Guests see this wall behind the trays of a serving robot; it hides the column's frame and keeps spills out of it. x runs back from the drive axle, y from the middle; heights are from the floor.

- Trays: tops at 525 and 784, front edge at x -142, 352 mm wide.
- Steel beams behind: rear faces at x -149, M4 threads at y ±51 and ±99, heights 474 and 733.
- Four tray supports pass through at y ±75. Each has a web 18 mm wide, down to 68 mm below the tray's top, and ears 52 mm wide and 20 high, centred 24 mm below it. A 3 mm foam seal lies round each on the beam.
- Side edges follow the painted cover's curved edge, with screw bosses at heights 450, 735 and 945.
- A washable well begins below height 400, another cover above 981.
- A camera's panel coupler, 10 mm, at y 0, height 756, with room for a plug behind.
- 4,000 a year; wiped with detergent.

The wall curves round the trays and has many openings, all reached from the rear, so it is one ABS moulding that opens to the rear. Windows, screw cups and the coupler's pod all run that way.

Behind the trays the wall's face lies at x -145, 3 mm clear of them. At 2.5 mm thick it just fits before the beams.

Each support has a cross-shaped window: 20 x 60 mm for the web and 54 x 22 for the ears. A collar round it reaches back to 2 mm from the beam and squeezes the foam by a third. Two screws beside each window pull it home. Six more hold the edges to the painted cover.

The lower end hangs 12 mm past the joint at height 400, into the well, so liquid running down the wall drips there and not into the seam.

The coupler sits on a pod 25 mm across, which stands 25 mm out from the wall toward the trays and gives its plug room.

The model, in CadQuery:

```python
"""Column liner."""

import math
import cadquery as cq

WALL = 2.5
COVE, SMALL_COVE = WALL / 2, 0.6  # radius of the inside corners between walls; at ribs, screw seats and thin walls
GAP = 0.5
FAR = 400  # beyond every cover
CLEAR_D = 3.9
BODY = [
    (0, 201, -219, 201, 208, 2.15, 0.02),
    (0, 280, -217, 280, 205, 2.15, 0.02),
    (0, 366, -214, 366, 201, 2.25, 0.02),
    (-8, 443, -205, 443, 197, 2.45, 0.04),
    (-36, 575, -198, 575, 188, 2.6, 0.08),
    (-64, 700, -196, 700, 181, 2.65, 0.11),
    (-79, 805, -198, 805, 177, 2.7, 0.12),
    (-79, 900, -203, 900, 173, 2.75, 0.13),
    (-75, 937, -208, 945, 171, 2.85, 0.13),
    (-69, 968, -219, 1000, 169, 3.0, 0.14),
    (-63, 990, -214, 1052, 167, 3.3, 0.15),
    (-55, 1008, -178, 1098, 165, 3.7, 0.17),
    (-46, 1023, -120, 1115, 163, 4.0, 0.18),
    (-37, 1033, -78, 1119.5, 162, 4.0, 0.18),
    (-30, 1039, -50, 1121, 161, 4.0, 0.18),
    (-24, 1043, -33, 1116, 160, 4.0, 0.18),
    (-17, 1047, -22, 1102, 159, 4.0, 0.18),
    (-8, 1052, -10, 1099, 158, 4.0, 0.18),
    (10, 1060, 10, 1099, 156, 3.8, 0.18),
    (60, 1073, 60, 1099, 146, 3.5, 0.18),
    (88, 1077, 88, 1097, 135, 3.2, 0.18),
    (104, 1078.5, 104, 1093, 121, 3.0, 0.18),
    (114, 1079.4, 114, 1088, 103, 3.0, 0.18),
    (120, 1079.8, 120, 1083.5, 85, 3.0, 0.18),
]
BACK_EDGE = [(230, 292), (136, 310), (70, 323), (26, 336), (0, 348), (-17, 366), (-26, 384), (-32, 405), (-46, 476), (-65, 608), (-79, 740), (-82, 838),
             (-79, 904), (-69, 971), (-55, 1007), (-36, 1034), (-10, 1051), (40, 1069), (86, 1077), (135, 1081)]
LINER_T, LINER_JOINT, LINER_TOP = 3, 400, 981
LINER_SKIRT = 388  # the column liner leans in and hangs into the well, so that what runs down it lands there
SPACE_X = 28
SPACE = [(380, -139.5, 174.5, 2.6), (460, -145, 180, 2.6), (600, -145, 180, 2.6), (800, -145, 180, 2.6), (870, -141, 179, 2.7), (920, -117, 175, 3.2), (955, -85, 168, 4.2), (990, -48, 160, 5), (1050, 12, 146, 5)]
GASKET_SQUEEZED = 2
TRAY_Z = (525, 784)
SUPPORT_Y = 75
SUPPORT_W = 18
SUPPORT_EAR = 17
SUPPORT_BOLT = -24
SEAT_X = -149
SUPPORT_WINDOW = [(-40, SUPPORT_W + 2, 60), (SUPPORT_BOLT, 2 * SUPPORT_EAR + 20, 22)]
LAND_SCREWS, LAND_IN, LAND_SUNK, LINER_PAD = (450, 735, 945), 11, 9, 3.5
LAND_COVE = (390, 945)  # between these heights the land meets the wall in a corner; above, it runs out flat
LINER_SCREWS = [(s * (SUPPORT_Y + u * 24), z - 51) for z in TRAY_Z for s in (-1, 1) for u in (1, -1)]  # each side of a support, to squeeze its gasket
LINER_GATE, LINER_GATE_D = (0, 660), 6  # y, z of the stub of the column liner's sprue, on its back between the beams
TRAY_PORT_X, TRAY_PORT_Z, TRAY_PORT_D, POD_D = -120, TRAY_Z[1] - 28, 10, 25  # the upper tray's camera plugs into a pod of the column liner, with room for the plug behind


def step_at(knots, s):
    """The number of the step between knots in which s lies."""
    return min(max(sum(k <= s for k in knots) - 1, 0), len(knots) - 2)


def totals(lengths):
    """The running total of the lengths, from 0."""
    sums = [0]
    for length in lengths:
        sums.append(sums[-1] + length)
    return sums


def curve(rows, knots=None):
    """A smooth run through a table that never overshoots it; by its first column, if no knots are given."""
    knots = knots or [r[0] for r in rows]
    steps = [b - a for a, b in zip(knots, knots[1:])]
    rates = [[(v - u) / h for u, v in zip(a, b)] for a, b, h in zip(rows, rows[1:], steps)]
    inner = [[3 * (g + h) / ((2 * h + g) / p + (h + 2 * g) / q) if p * q > 0 else 0 for p, q in zip(a, b)] for a, b, g, h in zip(rates, rates[1:], steps, steps[1:])]
    slopes = [rates[0], *inner, rates[-1]]

    def at(s):
        k = step_at(knots, s)
        t, h = (s - knots[k]) / steps[k], steps[k]
        return [(1 + 2 * t) * (1 - t) ** 2 * a + t * (1 - t) ** 2 * h * p + t * t * (3 - 2 * t) * b + t * t * (t - 1) * h * q
                for a, b, p, q in zip(rows[k], rows[k + 1], slopes[k], slopes[k + 1])]

    return at


def between(rows, z):
    """The row at height z, on straight lines between those of the table."""
    k = step_at([r[0] for r in rows], z)
    return [a + (b - a) * (z - rows[k][0]) / (rows[k + 1][0] - rows[k][0]) for a, b in zip(rows[k], rows[k + 1])]


def spread(first, last, count):
    return [first + (last - first) * k / count for k in range(count + 1)]


def root(f, low, high):
    for _ in range(40):
        low, high = ((low + high) / 2, high) if f((low + high) / 2) * f(low) > 0 else (low, (low + high) / 2)
    return low


def unit_arch(n, count):
    """Evenly spaced points (across, up) on half a superellipse."""
    turns = [(math.cos(t), math.sin(t)) for t in spread(0, math.pi, 400)]
    fine = [(c / (q := (abs(c) ** n + abs(s) ** n) ** (1 / n)), s / q) for c, s in turns]
    run = totals(math.dist(a, b) for a, b in zip(fine, fine[1:]))
    table = [(s, *p) for s, p in zip(run, fine)]
    return [between(table, s)[1:] for s in spread(0, run[-1], count)]


def along(rows):
    """The rows as a curve, and how far along it each one lies."""
    knots = totals((math.dist(a[:2], b[:2]) + math.dist(a[2:4], b[2:4]) + abs(a[4] - b[4]) / 2) / 2 for a, b in zip(rows, rows[1:]))
    return curve(rows, knots), knots


def half_width(x, z):
    """Of the body, at a point on the back edge of its skin."""
    run, knots = along(BODY)
    off = lambda r: (r[2] - r[0]) * (z - r[1]) - (r[3] - r[1]) * (x - r[0])
    k = min(range(len(BODY)), key=lambda i: math.dist(BODY[i][:2], (x, z)))
    s = knots[-1] if x >= BODY[-1][0] else root(lambda s: off(run(s)), knots[max(k - 1, 0)], knots[min(k + 1, len(BODY) - 1)])
    foot_x, foot_z, crown_x, crown_z, half, n, lean = run(s)
    depth = math.hypot(crown_x - foot_x, crown_z - foot_z)
    rise = ((x - foot_x) * (crown_x - foot_x) + (z - foot_z) * (crown_z - foot_z)) / depth
    return (half - lean * rise) * (1 - (max(rise, 0) / depth) ** n) ** (1 / n)


def back_line():
    """A smooth edge through the points of the skin's back edge."""
    return cq.Edge.makeSpline([cq.Vector(x, 0, z) for x, z in BACK_EDGE])


def slab(low, high):
    return cq.Workplane(origin=(0, 0, low)).rect(2 * FAR, 2 * FAR).extrude(high - low).val()


def before_back(offset=0.0):
    """All that lies before, below and above the C of the skin's back edge."""
    points = BACK_EDGE
    if offset:
        line = back_line()
        places = [(line.positionAt(t), line.tangentAt(t)) for t in spread(0, 1, 6 * len(BACK_EDGE))]
        points = [(p.x + way.z * offset, p.z - way.x * offset) for p, way in places]
    return (
        cq.Workplane("XZ", origin=(0, FAR, 0))
        .spline(points)
        .lineTo(FAR, points[-1][1])
        .lineTo(FAR, 3 * FAR)
        .lineTo(-FAR, 3 * FAR)
        .lineTo(-FAR, 0)
        .lineTo(FAR, 0)
        .lineTo(FAR, points[0][1])
        .close()
        .extrude(2 * FAR)
        .val()
    )


def back_x(z):
    line = back_line()
    return line.positionAt(root(lambda t: line.positionAt(t).z - z, 0, 1)).x


def peg(at, way, length, d, draft=0.5):
    """A boss, pin or hole from at along way, which widens by its draft."""
    at, way = cq.Vector(at), cq.Vector(way)
    if not draft:
        return cq.Solid.makeCylinder(d / 2, length, at, way)
    return cq.Solid.makeCone(d / 2, d / 2 + length * math.tan(math.radians(draft)), length, at, way)


def rounded(width, height, r):
    return cq.Workplane().rect(width - 2 * r, height - 2 * r).offset2D(r).val()


def flared(foot, rim, at, length):
    """A block along x, from one outline at at to a wider one."""
    start = cq.Plane(at, (0, 1, 0), (1, 0, 0)).location
    return cq.Solid.makeLoft([foot.moved(start), rim.moved(start * cq.Location((0, 0, length)))], True)


def land_screws():
    """On the flat land along each edge of the column liner."""
    return [cq.Vector(back_x(z), s * (half_width(back_x(z), z) - LAND_IN), z) for z in LAND_SCREWS for s in (-1, 1)]


def load_space(grow=0.0):
    run, rings = curve(SPACE), []
    for z in spread(SPACE[0][0], SPACE[-1][0], 33):
        _, front, half, n = run(z)
        front -= grow * math.hypot(1, (run(z + 1)[1] - run(z - 1)[1]) / 2)
        arch = [cq.Vector(SPACE_X + (front - SPACE_X) * v, (half + grow) * u, z) for u, v in unit_arch(n, 24)]
        rings.append(cq.Wire.assembleEdges([
            cq.Edge.makeSpline(arch, parameters=[float(k) for k in range(len(arch))]),
            cq.Edge.makeLine(arch[-1], arch[0]),
        ]))
    return cq.Solid.makeLoft(rings)


def land_wells():
    """The first edge of each is rounded."""
    wells = [peg(p - cq.Vector(LAND_SUNK - WALL, 0, 0), (1, 0, 0), 15, 8, 1) for p in land_screws()]
    return [cq.Workplane(obj=well).edges("<X").fillet(SMALL_COVE).val() for well in wells]


def support_windows():
    grow = 40 * math.tan(math.radians(1))
    return [flared(rounded(w, h, 1.5), rounded(w + 2 * grow, h + 2 * grow, 1.5 + grow), (SEAT_X - 3, s * SUPPORT_Y, z + dz), 40)
            for z in TRAY_Z for s in (-1, 1) for dz, w, h in SUPPORT_WINDOW]


def liner_cups(grow=0.0):
    """For the screws that hold the liner to the beams."""
    return [peg((max(SEAT_X + LINER_PAD - 2 * grow, SEAT_X), y, z), (1, 0, 0), 30, 8.4 + 2 * grow, 1) for y, z in LINER_SCREWS]


def socket_pod(inset=0.0):
    return peg((TRAY_PORT_X - inset, 0, TRAY_PORT_Z), (-1, 0, 0), TRAY_PORT_X - SEAT_X - 2, POD_D - 2 * inset, 2)


def window_collars():
    """Round each window, they reach back to the gasket."""
    upright, ears = [
        cq.Face.makeFromWires(rounded(width + 2 * WALL, height + 2 * WALL, 1.5 + WALL).moved(cq.Location((0, middle, 0))))
        for middle, width, height in SUPPORT_WINDOW
    ]
    outline = upright.fuse(ears).clean().Faces()[0].outerWire().offset2D(WALL)[0]
    foot, rim = [outline.offset2D(grow - WALL)[0] for grow in (0, 40 * math.tan(math.radians(1)))]
    return [flared(foot, rim, (SEAT_X + GASKET_SQUEEZED, s * SUPPORT_Y, z), 40) for z in TRAY_Z for s in (-1, 1)]


def column_liner_back():
    """All before the liner, with its corners rounded."""
    stub = peg((SEAT_X, *LINER_GATE), (1, 0, 0), 30, LINER_GATE_D, 1)
    wall = load_space(WALL).fuse(stub, *window_collars(), *liner_cups(WALL))
    # where the bosses and collars leave the curved wall
    curved = max(wall.Faces(), key=lambda f: f.Area())
    corners = [e for hole in curved.innerWires() for e in hole.Edges()]
    room, flanks = before_back().cut(wall.fillet(COVE, corners)).clean(), slab(*LAND_COVE)
    lower = room.intersect(flanks).clean()
    creases = [e for e in lower.Edges() if e.Length() > FAR and abs(e.positionAt(0.5).y) < FAR / 2 and e.geomType() != "LINE"]
    return [lower.fillet(COVE, creases), room.cut(flanks).clean()]


def pod_corner(e):
    """Whether an edge is an inside corner of the pod: at its floor, or where it leaves the wall."""
    at = e.Center()
    near = abs(at.y) < POD_D and abs(at.z - TRAY_PORT_Z) < POD_D
    return near and any(abs(at.x - x) < 1 for x in (TRAY_PORT_X - WALL, between(SPACE, TRAY_PORT_Z)[1]))


outline = [(half_width(back_x(z), z), z) for z in spread(LINER_JOINT + GAP / 2, LINER_TOP - GAP / 2, 16)]
front_view = (
    cq.Workplane("YZ", origin=(-FAR / 2, 0, 0))
    .spline(outline)
    .lineTo(-outline[-1][0], outline[-1][1])
    .spline([(-y, z) for y, z in reversed(outline)])
    .close()
)
skirt = load_space(WALL).intersect(slab(LINER_SKIRT, LINER_JOINT + 2))

liner = front_view.extrude(FAR / 2).val()
liner = liner.cut(*column_liner_back()).clean()
liner = liner.fuse(skirt).clean()
liner = liner.intersect(before_back(LINER_T)).clean()
liner = liner.cut(load_space()).clean()
liner = liner.fuse(socket_pod(), *(peg(p - cq.Vector(LAND_SUNK, 0, 0), (1, 0, 0), LAND_SUNK + 1.8, 11.6, 1) for p in land_screws())).clean()
liner = liner.cut(socket_pod(WALL), *land_wells(), *liner_cups(), *support_windows()).clean()
liner = liner.fillet(COVE, [e for e in liner.Edges() if pod_corner(e)])
liner = liner.cut(
    *(peg(p, (-1, 0, 0), LAND_SUNK + 1, CLEAR_D, 0) for p in land_screws()),
    *(peg((SEAT_X, y, z), (1, 0, 0), 4, 4.5, 0) for y, z in LINER_SCREWS),
    peg((TRAY_PORT_X, 0, TRAY_PORT_Z), (-1, 0, 0), 4, TRAY_PORT_D + 0.2, 0),
).clean()

result = cq.Workplane(obj=liner)
```
